We build 300 soft grippers a year, and each has two of these beams to carry its finger arms.

Datum: the stem's axis, halfway between the two beams. A 6 mm cross plate lies on top and holds the beam with two M4 screws, 14 mm either side of the datum. Two arms hang underneath, each on two M4 screws 10 mm apart. The fitter slides the arms along by hand, and they must lock at any spot: one out to 60 mm on one side, the other out to 95 mm on the other. Nothing may reach more than 220 mm in total length.

A finger pushes outward with up to 9.6 N, 105 mm below the beam's middle, so each arm twists the beam with 1.0 N m. The fingertip should not give way by more than about 1 mm.

Screws that lock at any spot, above and below, call for a slot along each face. Standard 20 x 20 mm profile in 6063-T6 has them, takes M4 slot nuts, and needs only a saw cut.

The length is 190 mm. An arm's nuts need 12.5 mm between the arm's centre and the beam's end, and the beam sits off-centre, from 78 mm on one side of the stem to 112 mm on the other. The arms then reach 65 and 99 mm.

Twist decides whether the profile is stiff enough. Counting only the 7.4 mm square core with its 4.3 mm hole, the torsion constant is about 386 mm⁴. With an arm at the far end, 1.0 N m over 85 mm turns it by 0.0085 rad, or 0.9 mm at the fingertip. That is just acceptable, and the setter can allow for it. The core hole also takes the pegs of the end caps.

The part in CadQuery (millimetres):

```python
"""The beam, or rail. It lies along z, centred on x = y = 0; z = 0 is the end 78 mm from the stem's axis, which crosses at z = 78."""

import cadquery as cq

rail_size, rail_corner, rail_core = 20, 1.5, 4.3
rail_length = 190  # z of the end that is 112 mm from the stem's axis
slot_w, slot_lip, slot_room, slot_shoulder, slot_depth, slot_floor = 5, 1.8, 11, 3.6, 6.3, 5.6
profile_corner = 0.4

h = rail_size / 2
half_slot = [(h, slot_w / 2), (h - slot_lip, slot_w / 2), (h - slot_lip, slot_room / 2),
             (h - slot_shoulder, slot_room / 2), (h - slot_depth, slot_floor / 2)]
slot = (
    cq.Workplane("XY")
    .polyline([(x, -y) for x, y in half_slot] + half_slot[::-1])
    .close()
    .extrude(rail_length)
)

rail = cq.Workplane("XY").rect(rail_size, rail_size).extrude(rail_length)
for angle in (0, 90, 180, 270):
    rail = rail.cut(slot.rotate((0, 0, 0), (0, 0, 1), angle))

outer_corners = "(<X or >X) and (<Y or >Y)"
rail = (
    rail
    .edges(f"|Z except ({outer_corners})").fillet(profile_corner)
    .edges(f"|Z and ({outer_corners})").fillet(rail_corner)
)

core = cq.Workplane("XY").circle(rail_core / 2).extrude(rail_length)
result = rail.cut(core)
```
